A rescue robot speaks to victims through a 28 mm loudspeaker with a 2 mm thick rim, 5 mm deep in all. Design the piece that holds and protects it on the robot's upright front wall. Take the loudspeaker's centre as datum. The wall is 44 mm wide and its top edge lies 9 mm above the datum; the edge of a deck continues flush from there to 20 mm. From 8 mm below the datum downward, two side plates, 44 mm apart, stand out ahead of the wall. Two 2.2 mm tapping screws enter the wall 18 mm to either side and 12.5 mm below. The lead comes through the wall 19 mm to the right, seen from the front, and 3 mm below. Tracks on both sides, 50 mm apart, reach 32 mm ahead of the wall and meet obstacles first. Expect dust and knocks from rubble; two are needed a year.

The loudspeaker needs a seat, a grille and a way for its lead, all in one small piece. Sintered PA12 gives that without tooling.

A 36 mm drum stands 12 mm off the wall, 20 mm behind the fronts of the tracks. The loudspeaker goes in from behind, into a 28.3 mm seat, and is glued against a step 3 mm behind the front face. A 26 mm recess leaves air before the cone and a grille 1.6 mm thick. Six slots, 2.2 mm wide at 4.2 mm pitch, leave 2 mm bars that keep larger stones off the cone. Dust and finer grit would still pass: a 26 mm disc of acoustic mesh, glued all round behind the grille before the loudspeaker goes in, keeps them out. Slots that ran to the recess's edge, 13 mm from the centre, would let dust in round the mesh: they end within 12 mm, which leaves a 1 mm ring for the glue.

A 5 mm base spreads over the wall and takes the two screws, with their heads sunk. At the wall's full 44 mm it would have no room between the side plates, and sintered nylon strays by 0.25 mm: the base is 43.4 mm wide, 0.3 mm clear on each side. A 3.4 mm deep groove in its back leads the wires from the wall's hole to the loudspeaker. The front edge is rounded by 2 mm.

The part in build123d (millimetres):

```python
"""Speaker cover. Drawn facing +Z, with the wall at Z = 0: X across, Y up. The loudspeaker's centre is at X = 0, Y = 38.5."""

import math
from build123d import *

LOOSE = 0.3
CLEAR = {2: 2.4, 2.2: 2.6, 2.5: 2.9, 2.9: 3.3, 3: 3.4}
SPINE_HALF = 22
SPINE_FRONT = -83
SPEAKER_WAY = (35.5, 19)
SPEAKER_Y = 38.5
SPEAKER_D = 28
GRILLE_D = 36
GRILLE_FRONT = -95
GRILLE_SCREWS = [(-18, 26), (18, 26)]
ADD, CUT = Mode.ADD, Mode.SUBTRACT
MIDDLE = ((0, 0),)


def polar(r, degrees, about=(0, 0)):
    return about[0] + r * math.cos(math.radians(degrees)), about[1] + r * math.sin(math.radians(degrees))


def pad(sketch, z0, z1, mode=ADD, on=Plane.XY):
    """Extrudes a sketch between two heights over a plane."""
    extrude(on.offset(z0).location * sketch, z1 - z0, dir=on.z_dir, mode=mode)


def discs(d, at=MIDDLE):
    with BuildSketch() as s:
        with Locations(*at):
            Circle(d / 2)
    return s.sketch


def boss(d, z0, z1, at=MIDDLE, on=Plane.XY):
    pad(discs(d, at), z0, z1, ADD, on)


def bore(d, z0, z1, at=MIDDLE, on=Plane.XY):
    pad(discs(d, at), z0, z1, CUT, on)


def outline(points, radius=0):
    """A polygon with rounded corners; a third number is that corner's own radius."""
    with BuildSketch() as s:
        Polygon(*[p[:2] for p in points], align=None)
        for p in points:
            if r := (p[2] if len(p) > 2 else radius):
                fillet(s.vertices().sort_by_distance((*p[:2], 0))[0], r)
    face = s.sketch.face()
    return Sketch([face if face.normal_at().Z > 0 else -face])


def oblong(x0, x1, y0, y1, radius=0):
    (x0, x1), (y0, y1) = sorted((x0, x1)), sorted((y0, y1))
    return outline([(x0, y0), (x1, y0), (x1, y1), (x0, y1)], radius)


def block(x0, x1, y0, y1, z0, z1, mode=ADD, radius=0):
    pad(oblong(x0, x1, y0, y1, radius), z0, z1, mode)


def hull(a, ra, b, rb):
    """The outline round two circles."""
    way, span = math.degrees(math.atan2(b[1] - a[1], b[0] - a[0])), math.dist(a, b)
    side = math.degrees(math.acos((ra - rb) / span))
    with BuildSketch() as s:
        with BuildLine():
            ThreePointArc(polar(ra, way + side, a), polar(ra, way + 180, a), polar(ra, way - side, a))
            Line(polar(ra, way - side, a), polar(rb, way - side, b))
            ThreePointArc(polar(rb, way - side, b), polar(rb, way, b), polar(rb, way + side, b))
            Line(polar(rb, way + side, b), polar(ra, way + side, a))
        make_face()
    return s.sketch


def turned(points, at=(0, 0), mode=ADD):
    """Revolves a profile of (radius, z) about an upright axis."""
    revolve(Pos(*at) * Plane.XZ.location * outline(points), Axis((*at, 0), (0, 0, 1)), mode=mode)


def seat(d, mouth, floor, at=(0, 0), lead=0.4):
    """A bore with a lead-in chamfer at its mouth."""
    way = math.copysign(lead, floor - mouth)
    turned([(0, mouth), (d / 2 + lead, mouth), (d / 2, mouth + way), (d / 2, floor), (0, floor)], at, CUT)


depth, centre = SPINE_FRONT - GRILLE_FRONT, (0, SPEAKER_Y)
half = SPINE_HALF - LOOSE  # the base goes in between the side plates
with BuildPart() as p:
    boss(GRILLE_D, 0, depth, [centre])
    fillet(p.edges().group_by(Axis.Z)[-1], 2)
    pad(outline([(-half, 22, 3), (half, 22, 3), (half, 42, 4), (12, 50), (-12, 50), (-half, 42, 4)]), 0, 5)
    seat(SPEAKER_D + LOOSE, 0, depth - 3, centre)
    bore(SPEAKER_D - 2, 0, depth - 1.6, [centre])  # a disc of acoustic mesh is glued to its floor
    block(10, SPINE_HALF - 1.4, SPEAKER_WAY[0] - 2, SPEAKER_WAY[0] + 2, 0, 3.4, CUT)  # way for the lead
    for k in range(6):
        x = (k - 2.5) * 4.2
        reach = math.sqrt((12 - 1.1)**2 - x**2)  # the slots end within 12 of the centre, and leave a ring for the mesh's glue
        pad(hull((x, SPEAKER_Y - reach), 1.1, (x, SPEAKER_Y + reach), 1.1), depth - 2, depth, CUT)
    bore(CLEAR[2.2], 0, 5, GRILLE_SCREWS)
    bore(4.6, 3, depth, GRILLE_SCREWS)

result = p.part
```
